Job: carry the upper idler wheel of a robot's track and let it swing outward to take up slack. Quantity: 2,000 a year, the same piece on both sides of the robot.

Put the origin on the pivot and x towards the wheel, with the arm swung fully out. A hub with an 8 mm neck is riveted in at the pivot; an M5 axle clamps at x 16. A torsion spring of 0.9 mm wire lies round the hub and pushes the arm out with 50 N mm. Its end stands in the arm at x 9.

A fixed pin, 4 mm thick, at (3.05, 10.64) must limit the swing: contact now, and again after 25 degrees inward. When the robot pulls hard, the track presses the idler inward with up to 34 N, and the pin takes it. The wheel's centre lies 16.75 mm to one side of the arm.

The spring only takes up slack; the pull of the drive has to end on the pin. The arm therefore meets that pin with two edges. A short finger, 5 mm wide, touches it when the arm is fully out. After 25 degrees inward the arm's tapered edge lands on it, close to the pivot, and holds the idler.

If all 34 N act along the arm, the overhang bends it with 34 x 16.75 = 570 N mm. Across the 10.9 mm of 1.5 mm sheet left beside the spring's hole that is 140 MPa, below the 205 MPa of annealed 304 stainless.

Two thousand a year don't repay a die, so it is laser-cut, tumbled and blackened. It is flat and symmetrical through its thickness, so turned over it serves the other side.

The pivot eye has a radius of 7 mm round the 8 mm neck, the axle eye 5.5 mm. The spring's end drops into a 1.5 mm hole, loose enough to hook in by hand.

The part in build123d (millimetres):

```python
"""Idler arm. The origin is on the pivot, but the wheel lies towards -x: turned over about the y axis, the part lies as in the brief."""

import math
from build123d import *

M5_CLEAR = 5.2
PILOT_PLAY = 0.1
STEEL = 1.5
WHEEL_EYE = 5.5
FINGER_ANGLE = 82
FINGER_W = 5
FINGER_ROOT = 2
ARM_HUB_NECK = 8
IDLER_LEVER = 16
IDLER_EYE = 7
IDLER_FINGER_L = 11.5
TANG_LEVER = 9
TANG_HOLE = 1.5


def polar(at, length, angle):
    return (at[0] + length * math.cos(math.radians(angle)), at[1] + length * math.sin(math.radians(angle)))


pivot_eye = IDLER_EYE
eyes = [(-IDLER_LEVER, WHEEL_EYE)]
finger = IDLER_FINGER_L
holes = [(-IDLER_LEVER, M5_CLEAR), (-TANG_LEVER, TANG_HOLE)]

with BuildPart() as arm:
    with BuildSketch():
        Circle(pivot_eye)
        for x, r in eyes:
            angle = math.degrees(math.acos((pivot_eye - r) / x))
            corners = [polar((0, 0), pivot_eye, -angle), polar((x, 0), r, -angle), polar((x, 0), r, angle), polar((0, 0), pivot_eye, angle)]
            Polygon(*corners[::1 if x > 0 else -1], align=None)
            with Locations((x, 0)):
                Circle(r)
        with Locations(polar((0, 0), finger / 2, FINGER_ANGLE)):
            SlotCenterToCenter(finger, FINGER_W, rotation=FINGER_ANGLE)
        offset(amount=FINGER_ROOT)  # out and back, which rounds the finger's root
        offset(amount=-FINGER_ROOT)
    extrude(amount=STEEL, dir=(0, 0, 1))
    for x, d in [(0, ARM_HUB_NECK + PILOT_PLAY), *holes]:
        with Locations((x, 0, STEEL)):
            Hole(d / 2)

result = arm.part
```
